A 24.8 kg humanoid plays football on artificial turf. Its foot carries it through a load sensor that must feel everything the ground does.

Heights from the ground, other positions from the point under the ankle:
- Sensor: a ring 82 mm outside and 60 mm inside, underside at 44 mm, with four M4 threads on a 71 mm circle at 45°. Its middle must stay free.
- Under the sensor: a round board of 52 mm, two screws 42 mm apart, cable leaving forward.
- Ankle plate: underside at 58 mm, reaching 78 mm back. It must never touch the foot.
- Studs: M5, 12 mm high, standing beside a 3 mm rubber sole.
- The feet stand 206 mm apart, and one design serves both.
- All 243 N may rest 120 mm ahead of the ankle; landings may double that.
- It kicks the ball. 2 a year.

A foot with heel cup, instep band and sensor seat is a hollow shape that a carbon laminate would need a mould for. At two a year I print it in PA12 powder, symmetrical, so that one file serves left and right.

The floor is 9 mm thick. With 243 N on the front studs, 122 mm ahead, it bends at the front of the sensor seat by 243 N × 81 mm = 20 N m. Over 105 mm of width that is 14 MPa, or 28 MPa on a hard landing. Printed PA12 breaks at about 48 MPa.

An 82 mm post carries the sensor's rim at 44 mm. It is hollow, which frees the sensor's middle and houses the board; an 8 mm hole lets the cable out forward.

The 3 mm heel cup ends at 52 mm, 6 mm below the ankle plate, so no load can bypass the sensor. An instep band arches over the floor from 45 to 122 mm ahead and leaves the toe open; how the foot takes a kick is to be tested.

The studs sit on lugs that widen the stance to 168 mm over all, which leaves 38 mm between the feet.

The part in FreeCAD (millimetres):

```python
"""Foot. A sandal: sole, heel cup, instep band and the sensor's seat."""

import math
import FreeCAD as App
import Part
from FreeCAD import Vector

CLEAR = {2: 2.4, 2.5: 2.9, 3: 3.4, 4: 4.5, 5: 5.5, 6: 6.6, 8: 9}
SENSOR_D = 82
SENSOR_BORE = 60
SENSOR_Z = 44
SENSOR_PCD = 71
SOLE_Z, SOLE_T, FOOT_FLOOR, FOOT_WALL, HEEL_TOP = 9, 3, 9, 3, 52
FOOT_OUTLINE = [(0, -78), (32, -69), (48, -38), (49, 5), (54, 55), (66, 112), (63, 160), (44, 197), (0, 212)]
INSTEP = [(45, 52, 101), (82, 60, 80), (122, 66, 60)]  # y, half width, top
CLEATS = [(75, 122), (-75, 122), (56, -40), (-56, -40)]
FOOT_BOARD_HOLES = 42
DOWN = Vector(0, 0, -1)
UP = Vector(0, 0, 1)


def outline(points):
    """A polygon in the YZ plane; the third number is the corner's radius."""
    corners = []
    for k, (y, z, r) in enumerate(points):
        p = Vector(0, y, z)
        if not r:
            corners.append((p,))
            continue
        before, after = points[k - 1], points[(k + 1) % len(points)]
        a = (Vector(0, before[0], before[1]) - p).normalize()
        b = (Vector(0, after[0], after[1]) - p).normalize()
        half = a.getAngle(b) / 2
        t = r / math.tan(half)
        middle = (a + b).normalize() * (r / math.sin(half) - r)
        corners.append((p + a * t, p + middle, p + b * t))
    edges = []
    for k, corner in enumerate(corners):
        if len(corner) == 3:
            edges.append(Part.Arc(*corner).toShape())
        edges.append(Part.LineSegment(corner[-1], corners[(k + 1) % len(corners)][0]).toShape())
    return Part.Face(Part.Wire(edges))


def both_sides(half):
    return half + [(-p[0], *p[1:]) for p in half[::-1] if p[0]]


def bore(d, depth, point, direction=DOWN, start=0.0):
    """The tool for a round hole, from a point into the part."""
    return Part.makeCylinder(d / 2, depth + start, point - direction * start, direction)


def circle_points(pcd, count, start=0):
    return [(pcd / 2 * math.cos(a), pcd / 2 * math.sin(a)) for a in (math.radians(start + 360 * k / count) for k in range(count))]


def slot(x, y, z, length, width, height):
    r = width / 2
    s = length / 2 - r
    a, b = Vector(x - s, y - r, z), Vector(x + s, y - r, z)
    c, d = Vector(x + s, y + r, z), Vector(x - s, y + r, z)
    wire = Part.Wire([
        Part.LineSegment(a, b).toShape(),
        Part.Arc(b, Vector(x + s + r, y, z), c).toShape(),
        Part.LineSegment(c, d).toShape(),
        Part.Arc(d, Vector(x - s - r, y, z), a).toShape(),
    ])
    return Part.Face(wire).extrude(Vector(0, 0, height))


def footprint(inset, z, height, lugs=False):
    points = [(x - math.copysign(inset, x) * (x != 0) * min(abs(x) / 48, 1), y + inset * (y < -60) - inset * (y > 190)) for x, y in both_sides(FOOT_OUTLINE)]
    curve = Part.BSplineCurve()
    curve.interpolate(Points=[Vector(x, y, z) for x, y in points], PeriodicFlag=True)
    curve.setOrigin(3 if lugs else 9)  # seam inside a rear lug, or at the toe, which the rim cuts off
    plan = Part.Face(Part.Wire([curve.toShape()])).extrude(Vector(0, 0, height))
    if lugs:
        for x, y in CLEATS:
            plan = plan.fuse(slot(x - math.copysign(7, x), y, z, 32, 18, height))
        plan = plan.removeSplitter()
    return plan


def instep(inset):
    floor = SOLE_Z + SOLE_T + 1
    sections = []
    for k, (y, half, top) in enumerate(INSTEP):
        w, h = half - inset - 0.5, top - inset
        points = both_sides([(w * across, floor + (h - floor) * up) for across, up in ((1, 0), (0.99, 0.25), (0.92, 0.55), (0.6, 0.9), (0, 1))])
        points = [Vector(x, y + inset * (k - 1), z) for x, z in points]
        arch = Part.BSplineCurve()
        arch.interpolate(points)
        sections.append(Part.Wire([arch.toShape(), Part.LineSegment(points[-1], points[0]).toShape()]))
    return Part.makeLoft(sections, True, False, False, 8)


base = SOLE_Z + SOLE_T

cup = footprint(1, base + 1, HEEL_TOP - base)
cup = cup.cut(footprint(1 + FOOT_WALL, base, HEEL_TOP))
rim = [(-90, HEEL_TOP, 0), (-30, HEEL_TOP, 60), (20, SENSOR_Z, 40), (56, SENSOR_Z, 0), (56, 0, 0), (220, 0, 0), (220, 90, 0), (-90, 90, 0)]
rim_cut = outline(rim).translated(Vector(-90, 0, 0)).extrude(Vector(180, 0, 0))
cup = cup.cut(rim_cut)

band = instep(0).cut(instep(FOOT_WALL))

foot = footprint(0, base, FOOT_FLOOR, lugs=True)
foot = foot.fuse(cup).fuse(band)
foot = foot.fuse(Part.makeCylinder(SENSOR_D / 2, SENSOR_Z - base - 1, Vector(0, 0, base + 1)))
foot = foot.removeSplitter()
foot = foot.cut(bore(SENSOR_BORE + 2, SENSOR_Z - base - FOOT_FLOOR, Vector(0, 0, SENSOR_Z)))

board_holes = [Vector(x, y, base + FOOT_FLOOR + 3) for x, y in circle_points(FOOT_BOARD_HOLES, 2)]
for p in board_holes:
    foot = foot.fuse(Part.makeCylinder(3, 4, p, DOWN))
foot = foot.removeSplitter()

for p in board_holes:
    foot = foot.cut(bore(1.7, 8, p))
for x, y in circle_points(SENSOR_PCD, 4, 45):
    foot = foot.cut(bore(CLEAR[4], SENSOR_Z, Vector(x, y, base), UP))
    foot = foot.cut(bore(8, SENSOR_Z - base - 15, Vector(x, y, base), UP))
for x, y in CLEATS:
    foot = foot.cut(bore(CLEAR[5], FOOT_FLOOR, Vector(x, y, base + FOOT_FLOOR)))
foot = foot.cut(bore(8, 14, Vector(0, SENSOR_D / 2, 30), Vector(0, -1, 0), start=1))  # the sensor's cable

result = foot.removeSplitter()
Part.show(result)
```
